This part surrounds a steel bell on a tool's tube and takes the play out of the attachment pushed into it. Measure forward from the bell's rear end.

- **Bell:** 28 mm outside, 25.6 mm inside, 66 mm long on its axis. Its front is cut at 15°, longest underneath. It has 6.6 mm holes at 42 mm, on top and both sides.
- **Attachment:** 25.4 mm tube with a 6.35 mm spring button, 4 mm proud. The button must be pressed down on the way in, rise into any hole, and be released by thumb.
- **Collar, turned by hand:** inside thread 34.7 mm at the crests, trapezoid, 4 mm pitch, 30° flanks, from 61 to 75 mm. Its 17° cone is 33.7 mm wide at 119 mm and narrows forward. It travels 3.9 mm back, and you stop it at 51 mm.

The nose may see 300 N sideways. The body must stay fixed on the bell. Outdoors; 50,000 a year.

The nose has to flex and the rear has to grip, so I mould the body in glass-filled nylon (PA6-GF30). The mould splits along its length and forms the thread; slides form the bores.

Four slots make four fingers, 48 mm long. Their bore widens to 26.6 mm at the tip, so the attachment enters freely. The collar's cone bends them in by 0.6 mm a side to touch the tube. The 300 N at the nose is to be tested.

The top slot is 7.8 mm wide and guides the button. It ends in a 25° ramp that presses the button below the bell's edge. Dished holes over the bell's three give the thumb access.

The seat ends in the same 15° slant as the bell, which sets the body's angle. Behind, a 3.8 mm slit and two lugs let an M6 cross bolt close the seat on the bell. A flange from 49 to 51 mm stops the collar.

CAD program (FreeCAD, mm):

```python
"""Coupler body."""

import FreeCAD as App
import Part
from FreeCAD import Vector
from math import radians, tan

DRAFT = 0.6
TUBE_WALL = 1.2
BELL_D = 28
BELL_L = 66
BELL_MITRE = 15
BODY_Z = 14
BODY_D = 35
FLANGE_D = 39
FLANGE_Z = (49, 51)
THREAD_D, THREAD_PITCH, THREAD_DEPTH, THREAD_FLANK, THREAD_TURNS, THREAD_PLAY = 36, 4, 0.85, 30, 4, 0.2  # moulded trapezoid thread
SEAT_D = BELL_D - 2 * TUBE_WALL
BARREL_D = 31
FINGER_Z = (77, 125)
CONE_ANGLE = 17
TIP_R, TIP_L, SLOT_W, GUIDE_SLOT_W, RAMP_ANGLE = 15, 5.5, 3.5, 7.8, 25  # the fingers' conical tips, and the button's way in
BUTTON_HOLE, BUTTON_Z, DISH_D = 6.6, 42, 13.5  # takes a 1/4 inch spring button up to 38 from the attachment's end
COUPLER_BOLT, LUG_W, LUG_R, SLIT = (-22, 21), 8, 7, 3.8  # drawn open; the bolt closes the seat on the bell, then the lugs on a washer in the slit
SEAT_Z = 36  # ahead of this the bell's seat is straight; behind it, its draft closes with the slit

ORIGIN, X_AXIS, Z_AXIS = Vector(0, 0, 0), Vector(1, 0, 0), Vector(0, 0, 1)


def polygon(points):
    """A closed outline through its corners."""
    return Part.makePolygon(points + [points[0]])


def prism(width, y0, y1, z0, z1, draft=DRAFT):
    """A block centred on x, its outline at z0 narrowing toward z1."""
    inset = abs(z1 - z0) * tan(radians(draft))
    outlines = []
    for z, i in ((z0, 0), (z1, inset)):
        x = width / 2 - i
        outlines.append(polygon([Vector(-x, y0 + i, z), Vector(x, y0 + i, z), Vector(x, y1 - i, z), Vector(-x, y1 - i, z)]))
    return Part.makeLoft(outlines, True, True)


def post(d, z0, z1, draft=DRAFT):
    """A round post or hole, d across at z0 and widening toward z1."""
    length = z1 - z0
    return Part.makeCone(d / 2, d / 2 + length * tan(radians(draft)), length, Vector(0, 0, z0))


def lathe(profile):
    """A round solid about z from its radii and heights."""
    # the seam runs underneath, where the slit and a finger slot open it
    return Part.Face(polygon([Vector(0, -r, z) for r, z in profile])).revolve(ORIGIN, Z_AXIS, 360)


def mitred(part):
    """Cut off at the bell's slanted front, which is longest underneath and sets the coupler body's angle."""
    front = Part.makeBox(100, 100, 100, Vector(-50, -50, 0))
    front = front.rotated(ORIGIN, X_AXIS, -BELL_MITRE).translated(Vector(0, 0, BELL_L))
    return part.cut(front)


THREAD_ROOT = THREAD_D / 2 - THREAD_DEPTH
THREAD_Z = FINGER_Z[0] - 1.1 - (THREAD_TURNS + 1 / 8) * THREAD_PITCH  # the last turn crosses the guide slot's end, and is the lip of its ramp


def thread(foot, crest, quarters):
    """Quarter turns of a ridge between two radii, counted from the body's first."""

    def half(r):
        return (THREAD_PITCH / 2 - THREAD_PLAY) / 2 + (THREAD_ROOT + THREAD_DEPTH / 2 - r) * tan(radians(THREAD_FLANK))

    profile = polygon([
        Vector(foot, 0, -half(foot)),
        Vector(crest, 0, -half(crest)),
        Vector(crest, 0, half(crest)),
        Vector(foot, 0, half(foot)),
    ])
    helix = Part.makeHelix(THREAD_PITCH, THREAD_PITCH / 4, crest)
    quarter = Part.Wire(helix).makePipeShell([profile], True, True)
    return [
        quarter.rotated(ORIGIN, Z_AXIS, 45 + 90 * k).translated(Vector(0, 0, THREAD_Z + k * THREAD_PITCH / 4))
        for k in quarters
    ]


def coupler_cores():
    """The hollows: the bell's seat, the attachment's bore with the finger slots and the button's ramp, the top button hole and the slit."""
    (root, tip), r, slope = FINGER_Z, SEAT_D / 2, tan(radians(RAMP_ANGLE))
    mouth = BELL_D / 2 + (SEAT_Z - BODY_Z) * tan(radians(0.55))
    seat = mitred(lathe([(0, 0), (mouth + 0.4, 0), (mouth + 0.4, BODY_Z), (mouth, BODY_Z + 1), (BELL_D / 2, SEAT_Z), (BELL_D / 2, tip), (0, tip)]))
    lip = THREAD_ROOT + 0.35
    ramp = lathe([(0, root - lip / slope), (lip, root), (0, root)]).common(
        prism(GUIDE_SLOT_W - 0.2, 8, 21, root + 1, BELL_L - 3.5)
    )
    bore = lathe([(0, BELL_L - 5), (r - 0.05, BELL_L - 5), (r + 0.51, tip - 0.8), (r + 0.9, tip), (r + 0.95, tip + 5), (0, tip + 5)])
    for k, w in enumerate((GUIDE_SLOT_W, SLOT_W, SLOT_W, SLOT_W)):
        bore = bore.fuse(prism(w, 8, 21, root, tip + 5, -0.3).rotated(ORIGIN, Z_AXIS, 90 * k))
    bore = bore.fuse(ramp)
    slit = prism(SLIT, 2 - FLANGE_Z[0], 3 - BODY_Z, -BELL_D / 2 + 1, -35, -DRAFT).rotated(ORIGIN, X_AXIS, -90)
    return seat, bore, button_hole(0, 0.85), slit


def button_hole(angle, oval=1):
    """A hole, dished for the thumb."""
    r = BODY_D / 2
    inner, outer = BUTTON_HOLE + 4, DISH_D
    rims = [
        Part.Wire(Part.Ellipse(Vector(0, 0, z), d / 2, oval * d / 2).toShape())
        for d, z in ((inner, r - 2.2), (outer, r + 2.2))
    ]
    dish = Part.makeLoft(rims, True, True).rotated(ORIGIN, Z_AXIS, 90)  # longest along the body
    hole = dish.fuse(post(BUTTON_HOLE + 0.8, 12, r, 2))
    return hole.rotated(ORIGIN, X_AXIS, -90).rotated(ORIGIN, Z_AXIS, angle).translated(Vector(0, 0, BUTTON_Z))


(root, tip), (y, z) = FINGER_Z, COUPLER_BOLT
rise = TIP_L * tan(radians(CONE_ANGLE))
part = lathe([(0, BODY_Z), (BODY_D / 2 - 0.6, BODY_Z), (BODY_D / 2, BODY_Z + 0.8), (BODY_D / 2, FLANGE_Z[0] - 0.3), (FLANGE_D / 2, FLANGE_Z[0]), (FLANGE_D / 2, FLANGE_Z[1]),
              (THREAD_ROOT, FLANGE_Z[1] + 0.3), (THREAD_ROOT, root + 1.5), (BARREL_D / 2, root + 8), (BARREL_D / 2, tip - TIP_L - 5), (TIP_R + rise, tip - TIP_L), (TIP_R, tip), (0, tip)])
ridge = thread(THREAD_ROOT - 0.3, THREAD_D / 2, range(4 * THREAD_TURNS + 1))
part = part.fuse(ridge)

# both lugs in one, thickest in the middle: a round nose and a block reaching into the body
centre = Vector(0, y, z + 0.3)
end_r = LUG_R - LUG_W * tan(radians(1))
crown = [(LUG_W, end_r), (0, LUG_R), (-LUG_W, end_r)]
nose = Part.Face(polygon([centre + Vector(x, 0, h) for x, h in [(-LUG_W, 0), (LUG_W, 0)] + crown]))
nose = nose.revolve(centre, X_AXIS, 180)
block = Part.Face(polygon([centre + Vector(x, 0, h) for x, h in crown + [(-x, -h) for x, h in crown]]))
block = block.extrude(Vector(0, -y - 10, 0))
lug = nose.fuse(block).removeSplitter()

# the rib slants from the body down to the lugs
rib_w = 3.6
rib_top = Vector(0, -16, FLANGE_Z[0] - 4)
run = Vector(0, y - 5, z + 4) - rib_top
inward = X_AXIS.cross(run)
inward.normalize()
inset = rib_w * tan(radians(1))
section = [(-rib_w, inset), (0, 0), (rib_w, inset), (rib_w, 8), (-rib_w, 8)]
rib = Part.Face(polygon([rib_top + Vector(x, 0, 0) + inward * depth for x, depth in section])).extrude(run)

for side in (lug, rib):
    part = part.fuse(side)

for core in (*coupler_cores(), button_hole(90), button_hole(-90)):
    part = part.cut(core)

bolt_r = 6.4 / 2
y0, y1 = y, y + 1.2
slot = Part.Wire([
    Part.LineSegment(Vector(-LUG_W, y0, z - bolt_r), Vector(-LUG_W, y1, z - bolt_r)).toShape(),
    Part.Arc(Vector(-LUG_W, y1, z - bolt_r), Vector(-LUG_W, y1 + bolt_r, z), Vector(-LUG_W, y1, z + bolt_r)).toShape(),
    Part.LineSegment(Vector(-LUG_W, y1, z + bolt_r), Vector(-LUG_W, y0, z + bolt_r)).toShape(),
    Part.Arc(Vector(-LUG_W, y0, z + bolt_r), Vector(-LUG_W, y0 - bolt_r, z), Vector(-LUG_W, y0, z - bolt_r)).toShape(),
])
bolt_hole = Part.Face(slot).extrude(Vector(2 * LUG_W, 0, 0))
result = part.cut(bolt_hole)
Part.show(result)
```
